- One of the rear pegs under a grounded electrode shelf in a plasma chamber. It carries the shelf and keeps it centred as it slides in.
- Datum: the post's face, where the peg's level axis leaves it.
- Post: aluminium, 12.7 thick, tapped M4 right through.
- Shelf: 3 mm thick, underside 4.75 above the axis, side edge 12.9 from the post's face. It needs 0.5 to 1 mm of side play.
- A live shelf lies below, its top 14.45 under the axis. Keep at least 5 mm from it.
- Load: up to 13 N, at worst all on the peg's tip.
- Oxygen plasma, vacuum, 120 °C. The peg must conduct to the post.
- 900 a year.

Carrying, guiding and conducting can all be done by one turned piece. Bare 6061 conducts and stands oxygen plasma.

The bar is 16 mm in diameter, and its bright skin stays as the shoulder. The shoulder is 12 mm long, so its face stands 0.9 mm from the shelf's edge. Its 8 mm radius, less a 0.5 mm chamfer, covers nearly the whole 3 mm height of the shelf's edge. Below, it still keeps about 6.5 mm from the live shelf.

The rest is turned to 9.5 mm, which puts the shelf's underside at 4.75 mm. The peg is 50.8 mm long and so reaches 38 mm under the shelf.

An M4 thread on a 9 mm end holds it. The shoulder seats on the post and takes the bending: 13 N x 50.8/8 = 83 N of pull, or 12 MPa in the 3 mm thread root.

The model, in OpenSCAD:

```openscad
// Shoulder peg.

$fn = 96;

PITCH = 0.7;
EDGE = 0.5;  // chamfer on turned pieces
PEG_L = 50.8;
PEG_D = 9.5;
PEG_THREAD_D = 4;
PEG_THREAD_L = 9;
SHOULDER_L = 12;
SHOULDER_D = 16;

// Revolves a profile of [diameter, z] about Z.
module turn(profile) {
    rotate_extrude()
        polygon([for (p = profile) [p[0] / 2, p[1]]]);
}

// Profile of a threaded end below z = 0, from the tip to the relief under the shoulder.
function stud_end(d, length, pitch) =
    let (root = round(10 * (d - 1.4 * pitch)) / 10)
    [
        [0, -length],
        [root, -length],
        [d, (d - root) / 2 - length],
        [d, -2 * pitch],
        [root, -2 * pitch],
        [root, 0]
    ];

module ground_peg() {
    turn(concat(
        stud_end(PEG_THREAD_D, PEG_THREAD_L, PITCH),
        [
            [PEG_D, 0],
            [PEG_D, PEG_L - EDGE],
            [PEG_D - 2 * EDGE, PEG_L],
            [0, PEG_L]
        ]
    ));
}

union() {
    ground_peg();
    turn([
        [0, 0],
        [SHOULDER_D, 0],
        [SHOULDER_D, SHOULDER_L - EDGE],
        [SHOULDER_D - 2 * EDGE, SHOULDER_L],
        [0, SHOULDER_L]
    ]);
}
```
